This part is the bearing housing at the elbow of a crane-hung boom, at the foot of the upper link. The upper link's two side plates are 12 mm thick with their inner faces 166 mm apart, and the hub joins them. The lower link's lugs stand outside, 200 mm apart inside, and carry a 50 mm pin through the hub. Two bronze bushes go in, one from each end: 50 mm bore, 60 mm outside, 50 mm long, with a flange 76 mm across and 3 mm thick that runs against the lug. Leave about 1 mm of play at each side. The joint swings 90 degrees under up to 300 kN, outdoors, and is greased by hand through a standard M6 nipple. We build 25 a year.

Two flanges of 3 mm and 1 mm of play per side leave 192 mm of the 200 for the hub. It therefore stands 1 mm proud of each side plate, and the flanges never rub on the plates or their welds.

I turn it from S355 hollow bar, which welds well to the plates. The outside is 90 mm: that backs the whole 76 mm flange and leaves a 15 mm wall around the 60 mm seats. Each seat is 52 mm deep, 2 mm more than the bush, so the bush stops on its flange.

Between the seats the bore is 54 mm, which leaves a 2 mm grease room around the pin. One radial M6 hole at mid-length feeds it, and so both bushes.

Welding pulls the hub out of true, so the seats are first turned 1 mm under size, to 59 mm, and bored in line to 60 mm afterwards. At 300 kN each bush carries 150 kN on 50 × 50 mm, or 60 MPa.

The model, in CadQuery:

```python
"""Elbow hub."""

import cadquery as cq

LEAD_IN = 1  # chamfer on turned ends and bores
BUSH = {40: (48, 62, 37), 50: (60, 76, 50), 60: (70, 86, 60), 100: (110, 130, 34), 140: (156, 186, 80)}  # bore: seat, flange, length
NIPPLE = 6  # DIN 71412 A, M6
ELBOW_HUB = (90, 192)

size = ELBOW_HUB
d = 50
nipple_at = 0

(outside, length), (seat, _, deep) = size, BUSH[d]
piece = (
    cq.Workplane("XY")
    .circle(outside / 2)
    .circle((d + 4) / 2)
    .extrude(length / 2, both=True)
    .faces(">Z").workplane(origin=(0, 0, 0)).hole(seat, deep + 2)
    .faces("<Z").workplane(origin=(0, 0, 0)).hole(seat, deep + 2)
    .faces("<Z or >Z").edges().chamfer(LEAD_IN)
)
nipple_hole = cq.Workplane("YZ", origin=(0, 0, nipple_at)).circle(NIPPLE / 2).extrude(outside)

result = piece.cut(nipple_hole)
```
